Please design the left main member of a tracked mower's frame. Take x rearward from the middle wheel, y to the right from the machine's middle and heights from the member's mid-height.

- Cross members meet its inner face, y = −336, at x = −373.5 and 460; a drive plate joins that face between x = 15 and 408. It is cut away round the rear pivot, from 239 to 317 at mid-height, and its rear edge slopes from 408 at the member's top to 392 at mid-height.
- The track frame's two 50 mm long pads sit on its outer face, y = −376, at x = −110 and 205.
- Lift pivots pass through at x = −312 and 278, in sleeves 24.8 mm across.
- A hex key must reach through to the deck's screws at x = −182 and 408.
- On the outside, M6 screws hold pivot keepers at x = −380, −354, 320 and 346, and the shell at x = −255, −160 and 20, the last three 8 mm low.
- M5 cable clips sit on top at x = −330 and −120.

Lowering the deck onto a stump puts 1.4 kN upward and 3 kN rearward on the front pivot, about 16 mm inside the inner face. It lives in mud and rain. Room runs from x = −410 to 480. We need 300 a year.

The neighbours fix the 40 mm width, so height and wall are left to choose. Box tube suits a member with fittings on three faces. I take 60 × 40 × 3 mm in S235, sawn to 880 mm and drilled in a jig. Against mud and rain it is painted, and water runs out at its open front end; the machine's rear cover, 0.6 mm behind the tube, all but shuts the other.

The worst bending is at the front pad's edge, 177 mm from the pivot: 1.4 kN × 177 mm = 248 N m. On a section modulus of about 8,500 mm³ that is 29 MPa, and the rearward push adds about 6 MPa. That push acts 36 mm from the tube's middle, so it also bends the tube sideways: at most 3 kN × 36 mm = 108 N m, which on about 6,700 mm³ is 16 MPa. Together that is 51 MPa at most. The steel yields at 235 MPa, which leaves room for shocks and holes.

The sleeves pass through 25 mm holes in both walls, so each pivot is held at two points 40 mm apart. The key holes are 12 mm, also through both walls. A 3 mm wall is thin for threads, so the screws get rivet nuts: 9 mm holes for M6 in the outer wall and 7 mm holes for M5 on top.

The part in CadQuery (millimetres):

```python
"""Left rail.

The origin is at the tube's mid-height and mid-width: y = 0 here is y = -356 in the machine. RAIL_Z and the heights in SKIRT_SCREWS count from the ground.
"""

import cadquery as cq

RIVET_HOLE = {5: 7, 6: 9}
RAIL_H = 60
RAIL_W = 40
RAIL_T = 3
RAIL_Z = 258
RAIL_X = (-400, 480)
ARM = 130
ROCK_X = (-312, 278)
SLEEVE_HOLE = 25
KEY_HOLE = 12
KEEPER_BOLTS = (42, 68)
SKIRT_SCREWS = [(-255, 250), (-160, 250), (20, 250)]
CLIP_X = (-330, -120)


def rounded_bar(w, h, r):
    return (
        cq.Workplane("YZ", origin=(RAIL_X[0], 0, 0))
        .rect(w, h)
        .extrude(RAIL_L)
        .edges("|X")
        .fillet(r)
    )


RAIL_L = RAIL_X[1] - RAIL_X[0]
KEEPER_WAY = (-1, 1)  # each keeper lies toward its own end of the frame
KEEPER_X = [x + way * d for x, way in zip(ROCK_X, KEEPER_WAY) for d in KEEPER_BOLTS]
RAIL_NUTS = SKIRT_SCREWS + [(x, RAIL_Z) for x in KEEPER_X]

outer_side = cq.Workplane("XZ", origin=(0, -RAIL_W / 2, 0))
top = cq.Workplane("XY", origin=(0, 0, RAIL_H / 2))

tube = rounded_bar(RAIL_W, RAIL_H, 2 * RAIL_T).cut(
    rounded_bar(RAIL_W - 2 * RAIL_T, RAIL_H - 2 * RAIL_T, RAIL_T)
)
tube = (
    tube.copyWorkplane(outer_side)
    .pushPoints([(x, 0) for x in ROCK_X])
    .hole(SLEEVE_HOLE)
)
# the key reaches the deck's pivot screws
tube = (
    tube.copyWorkplane(outer_side)
    .pushPoints([(x + ARM, 0) for x in ROCK_X])
    .hole(KEY_HOLE)
)
tube = (
    tube.copyWorkplane(outer_side)
    .pushPoints([(x, z - RAIL_Z) for x, z in RAIL_NUTS])
    .hole(RIVET_HOLE[6], 8)
)
tube = (
    tube.copyWorkplane(top)
    .pushPoints([(x, 0) for x in CLIP_X])
    .hole(RIVET_HOLE[5], 8)
)

result = tube
```
